A robot's front axle beam rocks on a central pin, and a polyurethane spring on each side resists it. The part wanted joins the beam to the screw that presses on one spring. Measure from the beam's back face and its lower edge.
- The beam is S355 plate, 19.05 mm thick, with a straight lower edge here.
- The M12 adjusting screw stands upright, 34 mm forward of the back face. Its head is 18 mm across and is turned from above.
- Below the part come the screw's lock nut, 10.8 mm high, and then the spring's cap, whose top is 27.5 mm under the beam's edge.
- With the axle at its stop the spring pushes up with 13.9 kN.
- An electrical unit stands 65 mm forward of the back face.
- 600 a year.

The spring pushes upward, so the lug goes under the beam. The force then presses it against the beam's edge, and the weld mainly keeps it from tipping.

Between edge and cap there are 27.5 mm. The lock nut takes 10.8, and a 12.7 mm plate leaves 4 mm free. That thickness also gives the M12 thread slightly more than its own diameter. The screw is 15 mm in front of the beam's face, so the lug bends there with 13,900 × 15 = 208 N m. At 40 mm wide the section modulus is 1,075 mm³ and the stress 194 MPa, which S355 carries.

The plate is 54 mm long: 19 under the beam, and 20 beyond the screw's centre. Its free corners are rounded to 15 mm. The blank is laser-cut, and the thread is drilled and tapped after welding, so that it comes out true to the beam.

The model, in FreeCAD:

```python
"""Spring lug. It lies under the axle beam, whose back face is at x = 0 and whose lower edge is at z = 12.7; the lug's underside is z = 0."""

import FreeCAD as App
import Part
from FreeCAD import Vector

T_WALL = 6.35
T_PAD = 9.53
T_DECK = 12.7
THRUST_T = 3.7
END_PLAY = 0.8
ROCKER_GAP = THRUST_T + END_PLAY / 2
CROSS_IN = 320
CROSS_OUT = CROSS_IN + T_WALL
END_ROCKER_X = CROSS_OUT + T_PAD + ROCKER_GAP
ROLL_X = 374
SPRING_LUG = (54, 40)


lug = Part.makeBox(*SPRING_LUG, T_DECK, Vector(0, -SPRING_LUG[1] / 2, 0))
corners = [
    e for e in lug.Edges
    if e.BoundBox.ZLength > T_DECK / 2 and e.CenterOfMass.x > SPRING_LUG[0] / 2
]
lug = lug.makeFillet(15, corners)
lug = lug.cut(Part.makeCylinder(12 / 2, T_DECK, Vector(ROLL_X - END_ROCKER_X, 0, 0)))

result = lug
Part.show(result)
```
